At the tail of each strand of a pallet conveyor, a 12B-1 roller chain (pitch 19.05, roller 12.07, inner width 11.68 mm, plates 16.1 mm high) turns back round a free-running wheel. The driving wheel at the other end has 17 teeth, and both runs must lie parallel. The wheel turns on two ball bearings 20 x 47 x 14 mm, whose inner rings are held 4 mm apart by a spacer; the bushes on either side leave 32 mm for the whole set, centred on the chain. It runs at 37 rpm in both directions. The chain normally pulls on it with about 2 kN, and with 11 kN if a pallet jams, while an arriving pallet puts 4.9 kN on top. The hall is dusty; 120 wheels are needed yearly.

Parallel runs call for the same 17 teeth as the driver, which gives a pitch circle of 103.7 mm. That leaves room for the bearings inside the wheel, so it can spin on a fixed pin.

I turn it from C45, because the teeth meet steel rollers under load and this steel can be induction hardened. The teeth are cut on the mill, which avoids a special cutter machine for 120 pieces. They are 11 mm wide, 0.34 mm clear of the chain plates on each side, and bevelled at the tips to lead the chain on.

The hub is 70 mm across and 32 mm long. It leaves 11.5 mm of wall round the bearings and stays about 8 mm inside the chain plates. The two seats, ground to 46.98 mm, hold the outer rings with a light press. A 4 mm land between them, bored to 41 mm, matches the spacer, so the bearings are not squeezed sideways.

The model, in FreeCAD:

```python
"""Idler sprocket."""

import math
import FreeCAD as App
import Part
from FreeCAD import Vector

Z = Vector(0, 0, 1)
EDGE = 0.5  # lead-in on turned corners
B6204 = (20, 28.6, 47, 14)
RING_L = 4
SHOULDER = 3
ROLLER_HUB_W = 2 * B6204[3] + RING_L
GRIP = 0.02  # interference of a bearing's outer ring, N7
LINK = 19.05
CHAIN_ROLLER = 12.07
TEETH = 17
TOOTH_W = 11
HUB_ROOT_R = 1
IDLER_HUB_D = 70


def turn_at(points, k):
    """The sine of the left turn that a chain of points takes at its point k."""
    a, b, c = (points[(k + i) % len(points)] for i in (-1, 0, 1))
    return -(b - a).normalize().cross((c - b).normalize()).y


def half_section(points, edge=EDGE):
    """The half section of a turned piece through (diameter, z) points, anticlockwise, with its square outside corners broken."""
    points = [Vector(d / 2, 0, z) for d, z in points]
    outline = []
    for k, p in enumerate(points):
        if turn_at(points, k) > 0.99:
            before, after = points[k - 1], points[(k + 1) % len(points)]
            outline += [p + (before - p).normalize() * edge, p + (after - p).normalize() * edge]
        else:
            outline.append(p)
    return Part.Face(Part.makePolygon(outline + outline[:1]))


def bearing_seats(race):
    """The bore of a hub on two bearings with a spacer ring between them, from its top face down."""
    seat, bore, w = race[2] - GRIP, race[2] - 2 * SHOULDER, RING_L / 2
    return [(seat, w + race[3]), (seat, w), (bore, w), (bore, -w), (seat, -w), (seat, -w - race[3])]


def tooth_gap(teeth):
    """The gap on +x, to ISO 606: tip radius, seat centre and radius, flank radius, and on its +y side the end of the seat, the flank's centre and a point past the tip."""
    pitch_r, seat_r, flank_r = LINK / 2 / math.sin(math.pi / teeth), 0.51 * CHAIN_ROLLER, 0.12 * CHAIN_ROLLER * (teeth + 2)
    centre = Vector(pitch_r, 0, 0)
    out = App.Rotation(Z, -(125 - 90 / teeth) / 2).multVec(Vector(-1, 0, 0))
    flank = centre + out * (seat_r + flank_r)
    tip = flank - App.Rotation(Z, math.degrees(10.5 / flank_r)).multVec(out) * flank_r
    return round(pitch_r + 4.4, 1), centre, seat_r, flank_r, centre + out * seat_r, flank, tip


def tooth_gaps(teeth):
    _, centre, seat_r, flank_r, seat, flank, tip = tooth_gap(teeth)
    middle = flank + ((seat + tip) * 0.5 - flank).normalize() * flank_r
    seat_2, middle_2, tip_2 = (Vector(p.x, -p.y, 0) for p in (seat, middle, tip))
    peak = Vector(tip.x + 5, 0, 0)
    gap = Part.Face(Part.Wire([
        Part.Arc(seat_2, centre - Vector(seat_r, 0, 0), seat).toShape(),
        Part.Arc(seat, middle, tip).toShape(),
        Part.LineSegment(tip, peak).toShape(),
        Part.LineSegment(peak, tip_2).toShape(),
        Part.Arc(tip_2, middle_2, seat_2).toShape(),
    ]))
    gap.translate(Vector(0, 0, -TOOTH_W / 2))
    cutter = gap.extrude(Vector(0, 0, TOOTH_W))
    return [cutter.rotated(Vector(0, 0, 0), Z, 360 * i / teeth) for i in range(teeth)]


def tooth_rim(teeth):
    tip, w = 2 * tooth_gap(teeth)[0], TOOTH_W / 2
    return [(tip - 8, -w), (tip, 1.5 - w), (tip, w - 1.5), (tip - 8, w)]


def hub_roots(sprocket, hub_d):
    circles = [edge for edge in sprocket.Edges if isinstance(edge.Curve, Part.Circle)]
    return [edge for edge in circles if math.isclose(edge.Curve.Radius, hub_d / 2) and math.isclose(abs(edge.Curve.Center.z), TOOTH_W / 2)]


w, h = TOOTH_W / 2, ROLLER_HUB_W / 2
section = half_section([(IDLER_HUB_D, -h), (IDLER_HUB_D, -w), *tooth_rim(TEETH), (IDLER_HUB_D, w), (IDLER_HUB_D, h), *bearing_seats(B6204)])
sprocket = section.revolve(Vector(0, 0, 0), Z, 360)
sprocket = sprocket.makeFillet(HUB_ROOT_R, hub_roots(sprocket, IDLER_HUB_D))
sprocket = sprocket.cut(tooth_gaps(TEETH))

result = sprocket
Part.show(result)
```
